Between a motor's stator frame and its rear bracket, three phase wires must get out to a hood on the side. Design the ring that fills this place, from z = 0 at the frame to z = 10 at the bracket.
- Frame: recess 74.4 H7, 2.3 deep.
- Bracket: spigot 71.98 h7, 2 high.
- Outline of both: 79.5 square, flats 51 wide, corner grooves R6.5.
- Four M4 screws pass at (-21, 35.5) and each quarter turn.
- Inside: a wiring board 68 across, its top at z = 5.1.
- Wires: three of 1.8, leaving toward +x. They are soldered once the ring is on and before the bracket is.
- Hood: on the +x side, two M3 screws at y = ±16, z = 5, reaching 4.1 into the ring. No water may follow them in.
- Load: the clamping screws, and 4.1 N m of brake torque.
- 30,000 a year, painted outside.

Everything but the hood's two screw holes can be formed along the axis, which suits die casting in A380. Spigot, recess and both end faces are then turned.

The bore starts at 69.6, which clears the board by 0.8 all round and leaves a 2.4 mm wall in the front spigot. It widens rearwards by 2° of draft.

The wires leave through a window 14 wide that starts at z = 4 and stays open to the rear. They can therefore be laid in from behind and soldered in the open, and the die needs no side core. The bracket closes the window afterwards.

The hood's holes are tapped 5 deep and end blind in the wall, so water cannot pass along the threads. The lobes have eight tapered holes, four of them for the M4 screws. The +y side has a shallow recess of 6 x 3.3.

The part in CadQuery (millimetres):

```python
"""Terminal ring, built from z = 0 at the frame. RING_Z, BRACKET_Z, WINDOW_Z and HOOD_Z count from the motor's mounting face, 75 further forward."""

import math
import cadquery as cq

BODY, FLAT, GROOVE_R, EDGE_R = 79.5, 51, 6.5, 1.5
RING_Z = 75
BRACKET_Z = 85
RING_L = BRACKET_Z - RING_Z
LOBE_X, LOBE_Y = 21, 35.5  # a screw in a lobe
RING_MARK = (6, 3.3, 0.3)  # width, length along z and depth of a shallow recess in the +y side, open to the rear
STOCK = 0.5
DRAFT = 1
CORE_DRAFT = 2
LEAD_IN, SLIP = 0.4, 0.02  # chamfer and play of spigots and seats
PITCH = {2: 0.4, 3: 0.5, 4: 0.7, 6: 1}
CLEAR = {2: 2.2, 3: 3.4, 4: 4.5}
SPIGOT_H, RECESS_H = 2, 2.3
FRAME_RECESS = 74.4  # the frame's recess, which the front spigot enters
RING_BORE, RING_RECESS, WINDOW_W, WINDOW_Z = 69.6, 72, 14, 79
HOOD_Z = 80
HOOD_EARS = 32
HOOD_TAP = 5


def pinwheel(x, y):
    return [(x, y), (-y, x), (-x, -y), (y, -x)]


def lean(height, angle):
    """How far a wall of that height leans at that draft."""
    return height * math.tan(math.radians(angle))


THROUGH_SCREWS = pinwheel(-LOBE_X, LOBE_Y)
COVER_SCREWS = pinwheel(LOBE_X, LOBE_Y)
HOOD_SCREWS = (-HOOD_EARS / 2, HOOD_EARS / 2)


def revolved(points):
    """An outline of (radius, z), revolved about z."""
    return cq.Workplane("XZ").polyline(points).close().revolve(360, (0, 0), (0, 1))


def body_outline():
    """The outline of the body."""
    out, flat = BODY / 2, FLAT / 2
    quarter = [(out, flat), (flat, flat), (flat, out)]
    corners = [pinwheel(x, y)[k] for k in range(4) for x, y in quarter]
    return (
        cq.Sketch()
        .polygon(corners + corners[:1])
        .vertices(">X or <X or >Y or <Y")
        .fillet(EDGE_R)
        .reset()
        .vertices(cq.selectors.BoxSelector((-flat - 1, -flat - 1, -1), (flat + 1, flat + 1, 1)))
        .fillet(GROOVE_R)
        .reset()
    )


def drill_depth(size, thread):
    return thread + 3 * PITCH[size]


def tapped_hole(size, thread):
    """A blind tapped hole that runs down from z = 0."""
    core, depth = (size - PITCH[size]) / 2, drill_depth(size, thread)
    return revolved([(0, 0), (size / 2, 0), (size / 2, -thread), (core, -thread), (core, -depth), (0, -depth - lean(core, 31))])


def spigot_cut(diameter, root, tip, out=60):
    """What is turned away round a spigot and from the face that it stands on."""
    r, way = diameter / 2, math.copysign(1, tip - root)
    return revolved([(out, root), (r, root), (r, tip - way * LEAD_IN), (r - LEAD_IN, tip), (r - 5, tip), (r - 5, tip + way), (out, tip + way)])


def recess_cut(diameter, face, floor, out=60):
    """What is turned away in a recess and from the face round it."""
    r, way = diameter / 2, math.copysign(1, floor - face)
    return revolved([(out, face), (r + LEAD_IN, face), (r, face + way * LEAD_IN), (r, floor), (0, floor), (0, face - way), (out, face - way)])


def ring_casting():
    face, back, tip = -STOCK, RING_L + STOCK, -SPIGOT_H - STOCK
    cast = cq.Workplane("XY", origin=(0, 0, face)).placeSketch(body_outline()).extrude(back - face, taper=DRAFT)
    cast = cast.union(revolved([(0, tip), (FRAME_RECESS / 2 + 0.4, tip), (FRAME_RECESS / 2 + 0.6, face), (0, face)]))
    cast = cast.cut(revolved([(0, tip), (RING_BORE / 2, tip), (RING_BORE / 2 + lean(back - tip, CORE_DRAFT), back), (0, back)]))

    # window for the power lead's cores
    sill, flare = WINDOW_Z - RING_Z, lean(back - WINDOW_Z + RING_Z, 4)
    corners = [(-WINDOW_W / 2, sill), (WINDOW_W / 2, sill), (WINDOW_W / 2 + flare, back), (-WINDOW_W / 2 - flare, back)]
    window = cq.Sketch().polygon(corners + corners[:1]).vertices("<Y").fillet(1.5).reset()
    cast = cast.cut(cq.Workplane("YZ", origin=(RING_BORE / 2 - 3, 0, 0)).placeSketch(window).extrude(10))

    wide, long, deep = RING_MARK
    floor = BODY / 2 - lean(back - face, DRAFT) - deep
    mark = (
        cq.Workplane("back", origin=(0, 0, back))
        .center(0, (floor + BODY) / 2)
        .rect(wide, BODY - floor)
        .extrude(long + STOCK, taper=CORE_DRAFT)
    )
    cast = cast.cut(mark)

    core = cq.Solid.makeCone(CLEAR[4] / 2, CLEAR[4] / 2 + lean(back - face, CORE_DRAFT), back - face)
    cores = (
        cq.Workplane("XY", origin=(0, 0, face))
        .pushPoints(THROUGH_SCREWS + COVER_SCREWS)
        .eachpoint(lambda loc: core.moved(loc), True)
    )
    return cast.cut(cores)


hood_hole = tapped_hole(3, HOOD_TAP).val()
hood_holes = (
    cq.Workplane("YZ", origin=(BODY / 2, 0, 0))
    .pushPoints([(y, HOOD_Z - RING_Z) for y in HOOD_SCREWS])  # blind, so that no water follows the screws in
    .eachpoint(lambda loc: hood_hole.moved(loc), True)
)

ring = (
    ring_casting()
    .cut(spigot_cut(FRAME_RECESS - SLIP, 0, -SPIGOT_H))
    .cut(recess_cut(RING_RECESS, RING_L, RING_L - RECESS_H))
    .cut(hood_holes)
)

result = ring
```
